This floor ties arms, legs and shell of a 2.75 kg teaching quadcopter together. Datum: its centre, nose to -y, mm.
- Arm clamps: M3 at (±53.4, ±73.9), (±73.9, ±53.4), (±58.3, ±37.8), (±37.8, ±58.3). A 3 mm key sits 80.3 out on each 45° arm line, 6 anticlockwise of it. Each arm must slide out alone.
- Leg sockets at (±70.5, 0): M3 at ±10, ±9.
- Battery posts: M3 at (±33, ±70).
- Power board: M3, 30.5 square, central, soldered joints beneath.
- Speed controllers needing cooling, 52 out on each arm line: M2.5 at ±12 across.
- Power module: M3 at (21, 58), (21, 74).
- Printed shell, 185 x 162, 199 across corners, 12.5-radius ribs 6.5 proud mid-side: M3 at (0, ±83.4), ±(88.5, 26); 3 mm pins at (-6.5, ±81).
- Sensor lead: 15 mm grommet at (43.5, 0).
- Landing: 81 N, 70 outboard of one socket and up to 122 fore or aft.

The hard case is the landing: 81 N x 70 mm and 81 N x 122 mm put 5.7 and 9.9 N m into the plate through one socket. The speed controllers also need somewhere to send their heat. 2 mm 7075-T6 sheet does both jobs, with an estimated 300 MPa against 500 MPa yield, still to be tested.

Everything is a flat profile, so the plate is laser-cut, tumbled and anodised, with no second setup.

The outline follows the shell, ribs included, so the rim is supported all round. Key slots are 3.3 mm wide and run out through the edge; a closed slot would trap the arm. Screws into the printed shell get 3.6 mm holes, as do its pins, to take up the print's scatter. The other M3 screws get 3.2 mm.

Front, rear and middle windows admit cooling air and leave room under the power board's joints, except the eight that feed the speed controllers. Those sit 34 mm out on the arm lines, over solid metal, and only the board's 4 mm spacers hold them off it. They carry battery voltage, so their tails must be trimmed to 2 mm, which leaves 2 mm clear. Smaller windows lie inside the clamps' feet, and 14 mm holes over the legs.

CAD program (CadQuery, mm):

```python
"""Lower plate."""

import math
import cadquery as cq


def sin(angle):
    return math.sin(math.radians(angle))


def cos(angle):
    return math.cos(math.radians(angle))


SIDES = (-1, 1)
CLEAR = {2: 2.2, 2.5: 2.7, 3: 3.2}  # screw: clearance hole, ISO 273 fine
PRINT_CLEAR = 3.6  # ISO 273 coarse, for the M3 screws that go into a printed piece's inserts
DIHEDRAL = 5
ARM_ANGLES = (225, 315, 45, 135)  # front right, front left, rear left, rear right
BODY_W, BODY_L, BODY_D = 185, 162, 199  # over the side, the front and rear, and the corner walls
PLATE_T = 2
BELLY_Z = 245
CLAMP_R = 79
CLAMP_L = 30
CLAMP_LUG_D = 8
CLAMP_SCREW_X, CLAMP_SCREW_Y = (CLAMP_L - CLAMP_LUG_D) / 2, 14.5
CLAMP_SCREWS = [(x * CLAMP_SCREW_X, y * CLAMP_SCREW_Y) for x in SIDES for y in SIDES]
KEY_Y = 6
KEY_SLOT_W = 3.3
TUBE_H = 30
TUBE_WALL = 1
RIB_PROUD = 6.5
RIB_R0 = 12.5
RIB_BLEND = 4
RIB_SCREW_OUT = 2.4
CORNER_BLEND = 2
RIBS = [(0, BODY_W / 2), (90, BODY_L / 2), (180, BODY_W / 2), (270, BODY_L / 2)]  # direction, and the wall's distance
SIDE_SCREW = (88.5, 26)
SIDE_SCREWS = [(s * SIDE_SCREW[0], s * SIDE_SCREW[1]) for s in SIDES]
SHELL_SCREWS = [(0, s * (BODY_L / 2 + RIB_SCREW_OUT)) for s in SIDES] + SIDE_SCREWS
PILOT_HOLE = 3.6
PILOTS = [(-6.5, s * BODY_L / 2) for s in SIDES]
PDB_PITCH = 30.5
PDB_HOLES = [(x * PDB_PITCH / 2, y * PDB_PITCH / 2) for x in SIDES for y in SIDES]
ESC_R = 52
ESC_SCREW_PITCH = 24
ESC_SCREWS = [(0, s * ESC_SCREW_PITCH / 2) for s in SIDES]
MODULE_AT = (21, 66)
MODULE_SCREWS = [(0, s * 8) for s in SIDES]
FLOW_HOLE = (43.5, 0)
GROMMET_HOLE = 15
TRAY_POSTS = [(x * 33, y * 70) for x in SIDES for y in SIDES]
TRACK = 280
SPLAY = 17
SLEEVE_D = 35
SKID_Z = SLEEVE_D / 2
LEG_SPAN = (BELLY_Z - SKID_Z) / cos(SPLAY)  # along the leg, from the skid's axis to the plate
LEG_X = TRACK / 2 - LEG_SPAN * sin(SPLAY)
SOCKET_WAY = 14
SOCKET_SCREWS = [(x * 10, y * 9) for x in SIDES for y in SIDES]


def turned(points, angle):
    """Points in the plane, turned about the origin."""
    return [(x * cos(angle) - y * sin(angle), x * sin(angle) + y * cos(angle)) for x, y in points]


def moved(points, by):
    return [(x + by[0], y + by[1]) for x, y in points]


def mirrored(points):
    """A whole outline from its half at +y."""
    return [(x, -y) for x, y in points] + points[::-1]


def outline(points, corner):
    return cq.Workplane("XY").polyline(points).close().extrude(PLATE_T).edges("|Z").fillet(corner)


def octagon():
    """The body's plan."""
    x, y, d = BODY_W / 2, BODY_L / 2, BODY_D / 2 * math.sqrt(2)
    return mirrored([(-x, d - x), (y - d, y), (d - y, y), (x, d - x)])


def body_plan(rib_r):
    """The body's plan with its four ribs, which blend into the walls."""
    centres = [turned([(wall + RIB_PROUD - rib_r, 0)], angle)[0] for angle, wall in RIBS]
    ribs = cq.Workplane("XY").pushPoints(centres).circle(rib_r).extrude(PLATE_T)
    return (
        outline(octagon(), CORNER_BLEND)
        .union(ribs)
        .edges("|Z")
        .filter(lambda e: 1 < min(abs(e.Center().x), abs(e.Center().y)) < rib_r)
        .fillet(RIB_BLEND)
    )


CLAMP_PEG_X = (TUBE_H - TUBE_WALL) / 2 * sin(DIHEDRAL)
CLAMP_HOLES = [p for a in ARM_ANGLES for p in turned(moved(CLAMP_SCREWS, (CLAMP_R, 0)), a)]
LEG_HOLES = [p for s in SIDES for p in moved(SOCKET_SCREWS, (s * LEG_X, 0))]
ESC_HOLES = [p for a in ARM_ANGLES for p in turned(moved(ESC_SCREWS, (ESC_R, 0)), a)]
MODULE_HOLES = moved(MODULE_SCREWS, MODULE_AT)
FRONT_WINDOW = [(-10, -20), (-12, -41), (-27, -56), (-27, -74), (27, -74), (27, -56), (12, -41), (10, -20)]
REAR_WINDOW = [(10, 20), (12, 41), (9, 50), (9, 74), (-27, 74), (-27, 56), (-12, 41), (-10, 20)]
MIDDLE_WINDOW = (62, 21)
CLAMP_WINDOW = (9, 18)
CLAMP_WINDOW_X = -8


def clamp_cutout(key_r):
    """The slot for a clamp's key, which runs out to the edge so that one arm draws out alone, and a window inside the clamp's foot."""
    slot = (
        cq.Workplane("XY")
        .center(key_r + CLAMP_L / 2, KEY_Y)
        .slot2D(CLAMP_L + KEY_SLOT_W, KEY_SLOT_W)
        .extrude(PLATE_T)
    )
    window = (
        cq.Workplane("XY")
        .center(key_r + CLAMP_WINDOW_X, 0)
        .rect(*CLAMP_WINDOW)
        .extrude(PLATE_T)
        .edges("|Z")
        .fillet(3)
    )
    return slot.union(window)


plate = body_plan(RIB_R0)

cutout = clamp_cutout(CLAMP_R + CLAMP_PEG_X)
for angle in ARM_ANGLES:
    plate = plate.cut(cutout.rotate((0, 0, 0), (0, 0, 1), angle))

for window in (FRONT_WINDOW, REAR_WINDOW):
    plate = plate.cut(outline(window, 5))
plate = plate.cut(cq.Workplane("XY").rect(*MIDDLE_WINDOW).extrude(PLATE_T).edges("|Z").fillet(5))

holes = [
    ([(s * FLOW_HOLE[0], 0) for s in SIDES], GROMMET_HOLE),
    ([(s * LEG_X, 0) for s in SIDES], SOCKET_WAY),  # over the legs' bores
    (CLAMP_HOLES + LEG_HOLES + TRAY_POSTS + PDB_HOLES + MODULE_HOLES, CLEAR[3]),
    (SHELL_SCREWS, PRINT_CLEAR),
    (ESC_HOLES, CLEAR[2.5]),
    (PILOTS, PILOT_HOLE),
]
for points, diameter in holes:
    plate = plate.cut(cq.Workplane("XY").pushPoints(points).circle(diameter / 2).extrude(PLATE_T))

result = plate
```
